A servo beside a robot's neck turns the head through a pair of gears. This is the gear on the servo; 100 a year.

- The driven gear is aluminium: 40 teeth, module 1.25, 20 degree pressure angle. It is 50 mm away from axis to axis, and its teeth reach from 0 to 8 mm above the servo horn's face.
- The horn is 26 mm across, with a centring recess of 8 mm diameter and 2 mm depth, and four M3 threads on an 18 mm circle.
- Torque: 1.5 N m in use, and 4.5 N m when someone pushes the head aside.
- Movement is slow, up to 65 degrees each way. It should be quiet, and nobody will grease it.

The centre distance and module call for 40 teeth here too: 50 × 2 / 1.25 − 40. The pair runs at 1 to 1.

Acetal runs dry and quietly against aluminium, so that is the material. The blank is turned, then hobbed. At 4.5 N m the tooth force is 4.5 / 0.025 = 180 N, and with the full 8 mm of width the root sees about 180 / (8 × 1.25 × 0.39) = 46 MPa. Acetal stands roughly 65 for a short time, so a push is survivable but not generous. In use it is 15 MPa.

The gear is a flat disc without a hub. A 7.95 mm pilot, 1.5 mm high, centres it in the horn's recess, and four 3.4 mm holes take the screws. The tooth gaps are 0.1 mm wide of nominal, which keeps the pair from binding.

CAD program (build123d, mm):

```python
"""Servo gear."""

import math
from build123d import *

SIDES = (1, -1)
UP = (0, 0, 1)
UNDER = (Align.CENTER, Align.CENTER, Align.MAX)
CLEAR = {2.2: 2.4, 2.9: 3.2, 3: 3.4, 4: 4.5, 5: 5.5, 6: 6.6}  # clearance holes


def sin(angle):
    return math.sin(math.radians(angle))


def cos(angle):
    return math.cos(math.radians(angle))


def tan(angle):
    return math.tan(math.radians(angle))


def ring(d, count=4, start=45, centre=(0, 0)):
    return [(centre[0] + d / 2 * cos(start + k * 360 / count), centre[1] + d / 2 * sin(start + k * 360 / count)) for k in range(count)]


MODULE = 1.25
PAN_TEETH = 40
BACKLASH = 0.1
PAN_GEAR_T = 8
HORN_SCREWS = ring(18)
SERVO_GEAR = [(0, -1.5), (7.95, -1.5, 0.3), (7.95, 0), (MODULE * (PAN_TEETH + 2), 0), (MODULE * (PAN_TEETH + 2), PAN_GEAR_T), (0, PAN_GEAR_T)]


def bore(places, d, depth, above=0):
    """Holes that go down from each place."""
    with Locations(*[place * Pos(0, 0, above) for place in places]):
        Cylinder(d / 2, depth + above, align=UNDER, mode=Mode.SUBTRACT)


def spots(points, z=0, frame=Location(), down=False):
    return [frame * Pos(x, y, z) * Rot(180 * down, 0, 0) for x, y in points]


def outline(points, mode=Mode.ADD):
    """A polygon in the open sketch; a third number rounds that corner."""
    with BuildSketch(mode=Mode.PRIVATE) as shape:
        corners = [p[:2] for p in points]
        turn = sum(a[0] * b[1] - a[1] * b[0] for a, b in zip(corners, corners[1:] + corners[:1]))
        Polygon(*corners[::1 if turn > 0 else -1], align=None)
        for x, y, r in (p for p in points if len(p) > 2):
            fillet(shape.vertices().sort_by_distance((x, y, 0))[0], r)
    add(shape.sketch, mode=mode)


def chamfered(rows):
    """A turned outline with its chamfers worked out."""
    out = []
    for before, (d, z, *size), after in zip(rows[-1:] + rows, rows, rows[1:] + rows[:1]):
        for other in (before, after) if size else ():
            way = Vector((other[0] - d) / 2, other[1] - z).normalized() * size[0]
            out.append((d + 2 * way.X, z + way.Y))
        out += [] if size else [(d, z)]
    return out


def turn(rows, mode=Mode.ADD):
    with BuildSketch(Plane.XZ) as half:
        outline([(d / 2, z) for d, z in chamfered(rows)])
    revolve(half.sketch, Axis.Z, mode=mode)


def cut_teeth(count, low, high):
    """Involute teeth of 20 degrees, one of them on +x."""
    pitch = MODULE * count / 2
    base, root, tip = pitch * cos(20), pitch - 1.25 * MODULE, pitch + MODULE + 0.3

    def side(r):
        pressure = math.acos(min(base / r, 1))
        return math.pi / 2 / count + BACKLASH / 2 / pitch + math.tan(pressure) - pressure - tan(20) + math.radians(20)

    def point(r, angle):
        return r * math.cos(math.pi / count + angle), r * math.sin(math.pi / count + angle)

    foot = root + 0.2 * MODULE
    flank = [foot + (tip - foot) * k / 5 for k in range(6)]
    with BuildSketch(Plane.XY.offset(low)) as gaps:
        with BuildSketch(mode=Mode.PRIVATE) as gap:
            with BuildLine():
                for hand in SIDES:
                    Spline([point(r, hand * side(r)) for r in flank])
                    RadiusArc(point(foot, hand * side(foot)), point(root, hand * (side(foot) - 0.2 * MODULE / root)), hand * 0.25 * MODULE)
                Line(*[point(root, hand * (side(foot) - 0.2 * MODULE / root)) for hand in SIDES])
                Line(*[point(tip, hand * side(tip)) for hand in SIDES])
            make_face()
        with PolarLocations(0, count):
            add(gap.sketch)
    extrude(gaps.sketch, high - low, dir=UP, mode=Mode.SUBTRACT)


def gear(rows, count, thickness, low=0):
    turn(rows)
    cut_teeth(count, low, low + thickness)


with BuildPart() as wheel:
    gear(SERVO_GEAR, PAN_TEETH, PAN_GEAR_T)
    bore(spots(HORN_SCREWS, PAN_GEAR_T), CLEAR[3], PAN_GEAR_T)

result = wheel.part
```
